In an air motor's speed governor, a sliding valve has an open cup that faces the inlet air. Left open, the cup would let the air hold the valve back. This part closes it while staying still itself, and it also seats the governor's spring. Zero is the cup's rim at rest, positive into the cup.

- Cup: 12.5 mm bore; moves 1.5 toward the inlet as the valve shuts. Behind this part it is vented by two 3 mm holes.
- M4 speed screw on the axis; the underside of its 7 mm head is at 0.3.
- Spring: 11.5 outside, 1.5 wire, pressing toward the screw's head with 56 N at rest and 75 N with the valve shut.
- Air: up to 6.2 bar on the inlet side, oiled and sometimes damp.
- 300 a year.

A plain disc with a hole is enough. It is turned and parted off from 303 stainless, which damp air will not rust tight in the cup.

The outside is 12.44, which leaves 0.03 mm all round. The cup slides freely over it, and the leak path is about 1.2 mm². The two vents total 14 mm², twelve times as much, so pressure cannot build up behind the disc.

With the valve shut, 6.2 bar on the ring between the 4.2 bore and the edge pushes with at most 67 N. The spring's 75 N is greater, so the disc stays against the screw's head and the speed setting does not shift.

At 1.2 mm thick it carries the spring from its 10 mm mean diameter in to the 7 mm head, an overhang of only 1.5 mm. At rest its inlet face lies 0.3 inside the rim, and the cup still surrounds it at full stroke.

CAD program (FreeCAD, mm):

```python
"""Governor piston. z = 0 is the face that the spring presses on, 1.5 inside the cup's rim at rest; z rises toward the inlet, opposite to the brief's."""

import FreeCAD as App
import Part
from FreeCAD import Vector

GOV_CUP_D = 12.5
GOV_PISTON_T, GOV_PISTON_PLAY = 1.2, 0.06
GOV_SCREW = 4

outside = Part.makeCylinder((GOV_CUP_D - GOV_PISTON_PLAY) / 2, GOV_PISTON_T)
bore = Part.makeCylinder((GOV_SCREW + 0.2) / 2, GOV_PISTON_T)
piston = outside.cut(bore)

result = piston
Part.show(result)
```
